Anyone near a robotic mower must be able to stop it by slapping a large red control on its top, in rain or sun, and 30,000 a year are needed. It works in a well of 79.4 x 41.4 mm with corners of 14.7 mm radius, 10 mm deep, whose floor is 2.5 mm thick; from the middle of the well's floor, two 6.2 mm guide holes lie 25 mm either way along its length, each with an O-ring of 5.5 mm bore and 1.5 mm cord and a spring of 8.4 mm outside diameter seated 3.4 mm up. Two magnets, 6 mm across and 3 mm long, must sit 14 mm either way with their undersides 5.5 mm above the floor at rest, and sink 5 mm when pressed. Their south poles face down, as the Hall switches under the floor answer to no other.

I fill the well with a cap of 78 x 40 mm, which leaves about 0.7 mm all round, and let it stand 10 mm proud so that a flat hand finds it. Its rim rests 5 mm above the well's floor. That is the stroke, and at the bottom the rim takes the slap instead of the posts.

Two posts, 50 mm apart, guide the cap when it is struck off centre. They measure 5.7 mm where they pass the O-rings, and each begins with an 18 degree cone, 1.5 mm long and 4.7 mm at its tip, so it enters the ring without cutting it. A 2.3 mm hole up each post takes a screw, whose washer under the floor sets the upper stop. The springs sit round the posts and bear on the cap's roof.

The magnets are glued in round pockets beside the posts, south pole down. The pockets would take them either way up, so a Hall switch like the mower's must answer to each magnet's underside before the glue sets. ASA moulded in red keeps its colour outdoors, and the gate's scar lies on the rim, down in the well.

CAD program (build123d, mm):

```python
"""Stop button.

z is the height above the ground: the middle of the well's floor lies at (0, 0, 227), and the well's length runs along y.
"""

import math
from build123d import *

WALL = 2.5
DRAFT = 1
SMALL_PILOT = 2.3
STOP = (40, 78)
STOP_TOP = 247
STOP_FLOOR = 227
STOP_TRAVEL = 5
STOP_POST_Y = 25
STOP_POST_D = 5.8
STOP_MAGNET_Y = 14
RING_LEAD, RING_LEAD_ANGLE = 1.5, 18  # the cone by which a post enters its O-ring (ISO 3601-2)


def outline(corners, inset=0.0):
    """A closed wire through corners (x, y, radius), its sides moved in by inset."""
    points = [Vector(c[0], c[1]) for c in corners]
    ahead = lambda row: zip(row, row[1:] + row[:1])
    hand = math.copysign(1, sum(a.cross(b).Z for a, b in ahead(points)))
    ways = [(b - a).normalized() for a, b in ahead(points)]
    inward = [Vector(-w.Y, w.X) * hand for w in ways]
    points = [p + (inward[k - 1] + inward[k]) * (inset / (1 + inward[k - 1].dot(inward[k]))) for k, p in enumerate(points)]
    sides, ends, edges = [(b - a).length for a, b in ahead(points)], [], []
    for k, (p, corner) in enumerate(zip(points, corners)):
        reach = 0
        if len(corner) > 2 and corner[2]:
            radius = max(corner[2] - inset * math.copysign(1, ways[k - 1].cross(ways[k]).Z * hand), 0.4)
            reach = min(radius * math.tan(math.radians(ways[k - 1].get_angle(ways[k])) / 2), 0.48 * sides[k - 1], 0.48 * sides[k])
        ends.append((p - ways[k - 1] * reach, p + ways[k] * reach))
    for k, ((a, b), (c, _)) in enumerate(ahead(ends)):
        if (b - a).length:
            edges.append(Edge.make_tangent_arc(a, ways[k - 1], b))
        edges.append(Edge.make_line(b, c))
    return Wire(edges)


def span(x0, x1, y0, y1, r=0):
    return [(x0, y0, r), (x1, y0, r), (x1, y1, r), (x0, y1, r)]


def plate(length, width, r=0, x=0, y=0):
    return span(x - length / 2, x + length / 2, y - width / 2, y + width / 2, r)


def sketch(corners, z=0, inset=0, on=Plane.XY):
    return on.offset(z) * Face(outline(corners, inset))


def section(corners):
    """Half of a round piece, as corners (radius, z)."""
    return sketch(corners, on=Plane.XZ)


def stack(levels, inset=0.0, drop=0.0, smooth=False):
    """A loft through levels (z, corners) or (z, corners, inset); with inset and drop it is the room inside a shell."""
    return Solid.make_loft([Pos(0, 0, z - drop) * outline(corners, inset + sum(more)) for z, corners, *more in levels], not smooth)


def lean(height, draft=DRAFT):
    return abs(height) * math.tan(math.radians(draft))


def peg(x, y, z0, z1, d, draft=0.0):
    """A round boss or core pin of diameter d at z0, widening by the draft toward z1."""
    base = Plane((x, y, z0), (1, 0, 0), (0, 0, z1 - z0))
    return Solid.make_cone(d / 2, d / 2 + math.copysign(lean(z1 - z0, draft), draft), abs(z1 - z0), base) if draft else Solid.make_cylinder(d / 2, abs(z1 - z0), base)


def pilot(x, y, mouth, end, d):
    """A cored hole with half a degree of draft, d across halfway down."""
    return peg(x, y, mouth, end, d + lean(end - mouth, 0.55), -0.55)


def turned(corners):
    return Solid.revolve(section(corners), 360, Axis.Z)


CUT = Mode.SUBTRACT

low, face, tip, r = STOP_FLOOR + STOP_TRAVEL, plate(*STOP, 14), STOP_FLOOR - WALL, STOP_POST_D / 2 - 0.05
guide = turned([(0, tip), (r - lean(RING_LEAD, RING_LEAD_ANGLE), tip, 0.2), (r, tip + RING_LEAD, 1), (r + lean(STOP_TOP - 2 - tip - RING_LEAD, 0.5), STOP_TOP - 2), (0, STOP_TOP - 2)])
with BuildPart() as button:
    add(stack([(low, face), (STOP_TOP - 3, face, 0.4), (STOP_TOP - 1, face, 1.2), (STOP_TOP, face, 3.2)]))
    add(stack([(low, face), (STOP_TOP - 3.5, face, 0.4), (STOP_TOP - 2.2, face, 1.7)], 2.2), mode=CUT)
    # guide posts, which run in O-rings, and a magnet's holder toward either end
    for s in (-1, 1):
        post, magnet = s * STOP_POST_Y, s * STOP_MAGNET_Y
        add([Pos(0, post) * guide, peg(0, magnet, low + 0.5, STOP_TOP - 2, 8.8, 0.5)])
        add([pilot(0, post, STOP_FLOOR - 3, STOP_FLOOR + 10, SMALL_PILOT), peg(0, magnet, low, low + 3.5, 6.1), pilot(0, magnet, low, STOP_TOP - 2.2, 4.6)], mode=CUT)

result = button.part
```
